- Keeps rain, dirt and splashes out of the air vent on a spray tank's cap, while air still gets in.
- Datum: the cap's flat outer face, on the vent's axis; z up.
- The vent is a polypropylene spigot, 13.5 mm high, with a 13 mm bore. Outside it tapers from 18.0 mm at its foot to 17.6 mm at the top. The part is welded to it for good.
- Ribs on the cap start 30 mm from the axis.
- The cap's grip ring, 76 mm from the axis, stands 3.3 mm above the face all round and has no drain: rain and hosing leave water that deep on the face.
- Air flow: up to 22 L/min inward.
- It gets knocked and grabbed by gloved hands; crop chemicals, sun, hosing from any side.
- It should be easy to see.
- 4,000 a year.

Air should take a path that water can't easily follow. The part is an inverted cup whose rim stays 4.5 mm above the cap. Air enters under the rim, rises round the spigot and turns down into its bore.

The rim is that high because water can stand 3.3 mm deep inside the grip ring. A rim 1 mm above the cap would do on a dry cap, but a full ring would drown it by 2.3 mm, and the air drawn in would suck the water over the spigot into the tank. At 4.5 mm a full ring still leaves a slot of 1.2 mm. The rim is about 150 mm round, so that slot has about 180 mm² and 22 L/min passes at only 2 m/s. The cup still overlaps the spigot by 9 mm.

Three ribs inside hold the cup, each with an arc along the spigot. They are stepped to sit on the spigot's top and grip its taper. Air passes between them. Along the top 3 mm of the spigot the grip is 0.25 mm tight on each side, which the ultrasonic weld melts. A grip only 0.03 mm tight across would be less than moulding strays, and the weld wouldn't be sure. Below the grip, ribs and arcs clear the spigot by 0.1 mm and lead it in.

The ribs alone would be too weak for a hand that twists the knob. Each is 9 x 1.8 mm at the roof, 5.5 mm above the spigot; at 30 MPa the three would hold 80 N, or 0.7 N m at a radius of 9 mm, and a gloved hand easily gives 3 N m. So the arcs, about 2 mm thick and 10 mm long, run from the ribs' lower ends up to the roof. At 3 N m the arcs see about 18 MPa, and the gaps between them leave the air about 145 mm², more than the bore. The spigot is polypropylene, so the cup must be too.

The outside is a rounded hexagon, about 50 mm across the corners, which stays inside the cap's ribs and gives fingers a hold. It is 16.5 mm high with 2 mm walls and 3° of draft, and leaves a plain two-part tool. The material is coloured red and stabilised against sunlight, which would otherwise turn polypropylene brittle.

CAD program (FreeCAD, mm):

```python
"""Vent knob. Welded to the cap's spigot by three ribs, between which the air passes. z = 0 lies 1 mm above the cap's face, the knob's rim at z = 3.5."""

import math
import FreeCAD as App
import Part
from FreeCAD import Vector

FINE_DRAFT = 0.6


def polar(r, angle, about=(0, 0)):
    return about[0] + r * math.cos(math.radians(angle)), about[1] + r * math.sin(math.radians(angle))


def slope(angle):
    return math.tan(math.radians(angle))


def ring_of(r, count, first=0):
    return [polar(r, first + 360 * k / count) for k in range(count)]


VENT_D = 50
ORIGIN, UP = Vector(0, 0, 0), Vector(0, 0, 1)


def post(d, z0, z1, draft):
    """A boss or cored hole, d across at z0 and narrowing toward z1."""
    h = abs(z1 - z0)
    cone = Part.makeCone(d / 2, d / 2 - h * slope(draft), h, Vector(0, 0, z0), Vector(0, 0, z1 - z0))
    return cone.rotated(ORIGIN, UP, 180)  # keeps the seam in an air gap or a rib


def rib(r0, r1, angle, t, z0, z1, draft=FINE_DRAFT):
    """A radial rib from r0 to r1, t thick at z0 and narrowing toward z1 on all four sides."""
    wires = []
    for z, by in ((z0, 0), (z1, abs(z1 - z0) * slope(draft))):
        a, b, s = r0 + by, r1 - by, t / 2 - by
        wires.append(Part.makePolygon([Vector(a, -s, z), Vector(b, -s, z), Vector(b, s, z), Vector(a, s, z), Vector(a, -s, z)]))
    return Part.makeLoft(wires, True, True).rotated(ORIGIN, UP, angle)


def tray(r, corner, rim, floor, wall, edge, draft):
    """A hexagonal shell from its rim to the outside of its floor. Its wall section runs along the sides and turns about the centres of the corner radii."""
    core = r - corner / math.cos(math.radians(30))

    def skin(d, top, radius):
        # rim, end of the drafted wall, middle of the edge radius, start of the flat
        x = core + d - (top - rim) * slope(draft) - radius * slope(45 - draft / 2)
        centre = (x, top - radius)
        points = [(core + d, rim)] + [polar(radius, a, centre) for a in (draft, 45 + draft / 2, 90)]
        return [Vector(p[0], 0, p[1]) for p in points]

    o = skin(corner, floor, edge)
    i = skin(corner - wall, floor - wall, edge - wall)
    top, bottom = Vector(core, 0, floor), Vector(core, 0, floor - wall)
    section = Part.Face(Part.Wire([
        Part.LineSegment(o[0], o[1]).toShape(),
        Part.Arc(o[1], o[2], o[3]).toShape(),
        Part.LineSegment(o[3], top).toShape(),
        Part.LineSegment(top, bottom).toShape(),
        Part.LineSegment(bottom, i[3]).toShape(),
        Part.Arc(i[3], i[2], i[1]).toShape(),
        Part.LineSegment(i[1], i[0]).toShape(),
        Part.LineSegment(i[0], o[0]).toShape(),
    ]))

    pivot = Vector(core, 0, 0)
    turn = section.rotated(pivot, UP, -30).revolve(pivot, UP, 60)
    side = section.rotated(pivot, UP, 30).extrude(Vector(*polar(core, 120), 0))
    pieces = [s.rotated(ORIGIN, UP, angle) for angle in range(0, 360, 60) for s in (turn, side)]

    points = [Vector(x, y, floor - wall) for x, y in ring_of(core, 6)]
    plate = Part.Face(Part.makePolygon(points + points[:1])).extrude(Vector(0, 0, wall))
    return plate.multiFuse(pieces).removeSplitter()


knob = post(21, 20, 6, FINE_DRAFT)  # a collar round the spigot, which the air gaps part into three arcs
knob = knob.cut(post(16.8, 6, 20, FINE_DRAFT))
for angle in range(0, 360, 120):
    knob = knob.cut(rib(6, 15, angle + 60, 9, 6, 20))  # air gap
    knob = knob.fuse(rib(6, 15, angle, 1.8, 20, 6))
knob = knob.common(Part.makeBox(60, 60, 19, Vector(-30, -30, 0)))  # ends the collar and ribs within the floor
knob = knob.fuse(tray(VENT_D / 2 + 1.5, 9, 3.5, 20, 2, edge=4, draft=3))  # the rim stays clear of water inside the grip ring
knob = knob.cut(post(18, 6, 9.5, 0.85))  # leads the spigot in
knob = knob.cut(post(17.19, 9.5, 12.5, 0.85))  # 0.25 tight on each side, for the weld

result = knob.removeSplitter()
Part.show(result)
```
